Between a roller's bearing and the side frame, a standing cover must keep dust off the bearing and take side thrust. Depths run from the frame's face.

1. A standing 15 mm steel shaft passes through. The cover stays put on it without a fastener.
2. The bearing's face is at depth 15 and may come out 0.3 mm nearer. Its standing inner ring measures 20.4 mm outside; the rest turns.
3. The bearing must never be clamped endwise.
4. Around it turns a pocket, 32.6 mm wide at depth 15 and slightly wider toward the frame. Its mouth is at depth 6 at one roller end and 9 at the other; one cover serves both.
5. Side thrust: 100 N, from inner ring to frame.
6. Dry, dusty air, 5 to 40 °C.
7. 36,000 a year.

One moulding has two jobs, so it gets a hub for thrust and a skirt for dust. The hub runs from the inner ring to 0.5 mm short of the frame, which leaves play even when the bearing sits 0.3 mm nearer. Where it meets the ring it is 19.1 mm across, so it never rubs the turning part. 100 N on about 103 mm² is 1 MPa, easy for polypropylene.

The skirt is 31.5 mm across and stops 0.5 mm above the bearing. It leaves a gap of about 0.6 to 0.8 mm in the pocket, 8.5 mm long at one end of the roller and 5.5 at the other. It doesn't touch, so it neither drags nor wears.

Six narrow lands at 14.75 mm grip the shaft. They yield as the cap goes on, where a full tight bore would need much more force. Nothing is undercut, so a plain two-plate mould makes it.

CAD program (CadQuery, mm):

```python
"""Seal cap; z is 0 at the frame's face and negative into the roller. Stands still on the shaft. Its hub takes side thrust from inner ring to frame; its skirt makes a long gap seal in the pocket's mouth, down to the sealed bearing."""

import cadquery as cq

TUBE_D = 50
SHAFT_D = 15
BEARING_W = 9
BEARING_Z = -24  # the shoulder under the outer ring
BEARING_TOP = BEARING_Z + BEARING_W
SKIN = 2
RIBS = 10
ROOT_R = 0.7
RIM_R = 1.5
END_PLAY = 0.5  # between cap and frame, at each end of the roller
CAP_D, CAP_CROWN = 31.5, 1.5
CAP_BORE, CAP_HUB_D, CAP_SKIRT = 15.3, 19.5, 1.2
CAP_LANDS, CAP_LAND_W, CAP_LAND_D, CAP_LAND_L = 6, 1.2, SHAFT_D - 0.25, 7
SEAL_GAP = 0.5
SKIRT_Z = BEARING_TOP + SEAL_GAP


def turned(*points):
    """A solid of revolution about z from (radius, z) corners."""
    return cq.Workplane("XZ").polyline(points).close().revolve(360, (0, 0, 0), (0, 1, 0))


def ribs(end, end_w, top, top_w, count=RIBS, start=180 / RIBS):
    """Drafted radial walls from the axis out to TUBE_D / 2, end_w thick at z = end and top_w at z = top."""
    wall = (
        cq.Workplane("YZ")
        .polyline([(-end_w / 2, end), (end_w / 2, end), (top_w / 2, top), (-top_w / 2, top)])
        .close()
        .extrude(TUBE_D / 2)
        .rotate((0, 0, 0), (0, 0, 1), start)
    )
    walls = wall
    for i in range(1, count):
        walls = walls.union(wall.rotate((0, 0, 0), (0, 0, 1), i * 360 / count))
    return walls


top, grip = -END_PLAY, BEARING_TOP + 1 + CAP_LAND_L
bore, hub, land, r = CAP_BORE / 2, CAP_HUB_D / 2, CAP_LAND_D / 2, CAP_D / 2
rim = (r - 0.2, top - CAP_CROWN)
roots = [(r - CAP_SKIRT - 0.35, top - CAP_CROWN - SKIN + 0.3), (hub, top - SKIN)]

lands = turned(
    (bore + 0.5, BEARING_TOP), (bore + 0.5, grip + 1), (bore, grip + 1),
    (land, grip), (land, BEARING_TOP + 1), (bore - 0.1, BEARING_TOP),
).intersect(ribs(BEARING_TOP, CAP_LAND_W, grip + 1, CAP_LAND_W - 0.4, CAP_LANDS))

section = (
    cq.Sketch()
    .polygon([
        (bore + 0.15, top), (hub + 1, top), rim, (r, SKIRT_Z), (r - CAP_SKIRT, SKIRT_Z),
        *roots, (hub - 0.2, BEARING_TOP), (bore, BEARING_TOP), (bore + 0.15, top),
    ])
    .vertices(cq.selectors.NearestToPointSelector((*rim, 0)))
    .fillet(RIM_R)
    .reset()
)
for root in roots:
    section = section.vertices(cq.selectors.NearestToPointSelector((*root, 0))).fillet(ROOT_R).reset()

cap = cq.Workplane("XZ").placeSketch(section).revolve(360, (0, 0, 0), (0, 1, 0)).union(lands)

result = cap
```
